Keep a 60 g battery pack in its place in a robot that may fall and be caught by a rope. The pack is 60 x 28 x 22 mm and lies in a shallow pocket that holds it sideways. Taking its top face as z = 0, two posts end at the same height, 37 mm either side of its centre along its length, and are bored for 2.9 mm screws, 9.5 mm long. Squeezed foam under the pack pushes it up against whatever holds it. The catch can reach about 375 m/s² in any direction. The pack's soft case must not meet sharp edges or screws. It should come off with a screwdriver when the battery is changed. One per robot, 50,000 a year.

In the catch the pack pushes with 0.06 × 375 = 22 N, besides the foam's light push. Spread over 60 mm of a 74 mm span, that bends the strap with about 250 N mm.

A flat 2 mm strip would carry it but bow. So the strap is a shallow tray, 84 × 14 mm, with a 2 mm floor and a 1.5 mm edge all round, 5 mm high in total. The edge makes it about six times as stiff as the floor alone, and the stress stays near 15 MPa, well within ABS.

The edge points away from the pack, which lies against the flat underside. But the strap is 14 mm wide and the pack 28 mm, so the underside's two long corners also press on the soft case. Left sharp, they would miss the brief, and the mould would part there and might leave flash. So the underside's outline is rounded to a 1 mm radius all round, and the mould parts at the top of the rounding, 1 mm clear of the pack. The screws go through 3.3 mm holes outside the pack's ends, and their heads sit inside the tray. The rounded corners and drafted edges let it leave a simple two-part mould.

The part in CadQuery (millimetres):

```python
"""Battery strap."""

import cadquery as cq

THIN = 2.0
DRAFT = 1.0
CLEAR = 3.3
STRAP_X = 37.0


def oblong(w, h, r):
    return cq.Sketch().rect(w, h).vertices().fillet(r)


strap = (
    cq.Workplane("XY")
    .placeSketch(oblong(2 * STRAP_X + 10, 14, 4))
    .extrude(5, taper=DRAFT)
    .faces("<Z")
    .edges()
    .fillet(1)  # spares the pack's soft case; the mould parts at the top of the rounding
)
strap = (
    strap.faces(">Z")
    .workplane(origin=(0, 0, 5))
    .placeSketch(oblong(2 * STRAP_X + 7, 11, 2.5))
    .cutBlind(THIN - 5, taper=DRAFT)
)
strap = (
    strap.faces("<Z")
    .workplane(origin=(0, 0, 0))
    .pushPoints([(STRAP_X, 0), (-STRAP_X, 0)])
    .hole(CLEAR)
)

result = strap
```
